A three-phase switch box plugs onto a busway duct, and this keying pin must stop it from going on the wrong way round before any live contact is made. It stands on the underside of the box's 1.5 mm steel floor, which ends up 3 mm from the duct's face, and enters a 14 mm hole in that face; the box can shift 2.5 mm to either side, and its contacts meet the live bars 16 mm before home. Inside the box an insulating plate lies 2 mm above the floor, with a 9.5 mm clear space round the pin's fixing; a fitter may push hard on the pin's end, the place is dry and indoors, and 4,000 are needed a year.

Keying must come before live contact, so length matters most. The pin stands 26 mm off the floor. Less the 3 mm gap, it reaches 23 mm into the duct and leads the contacts by 7 mm.

A body 8 mm across leaves 3 mm all round in the 14 mm hole, more than the box's 2.5 mm of play, so a correctly turned box always goes on. The last 5 mm taper to 4 mm to find the hole. Even the full diameter enters 18 mm before home, still 2 mm ahead of the contacts.

The pin is round throughout and is turned from S235 bar, then zinc plated. A 5 mm shank passes through the floor and is staked over. The wider body bears on the sheet, so a push from a wrongly turned box goes into the floor and not into the staked head. That head is 7.5 mm across and 1.2 mm high, and fits the space under the plate.

The part in OpenSCAD (millimetres):

```openscad
// Polarizing pin, drawn upside down: z = 0 is the underside of the box's floor, and z points away from the box, into the duct.

$fn = 96;

sheet = 1.5;
blank = false;

// The corners of a shank under z = 0: as turned, or with its head spun over.
function rivet_end(d, grip, blank) =
    blank
        ? [[0, -grip - 2.7], [d / 2, -grip - 2.7], [d / 2, 0]]
        : [[0, -grip - 1.2], [0.75 * d, -grip - 1.2], [0.75 * d, -grip], [d / 2, -grip], [d / 2, 0]];

function polarizing_pin_profile(blank = false) =
    concat(rivet_end(5, sheet, blank), [[4, 0], [4, 21], [2, 26], [0, 26]]);

profile = polarizing_pin_profile(blank);

rotate_extrude()
    polygon(profile);
```
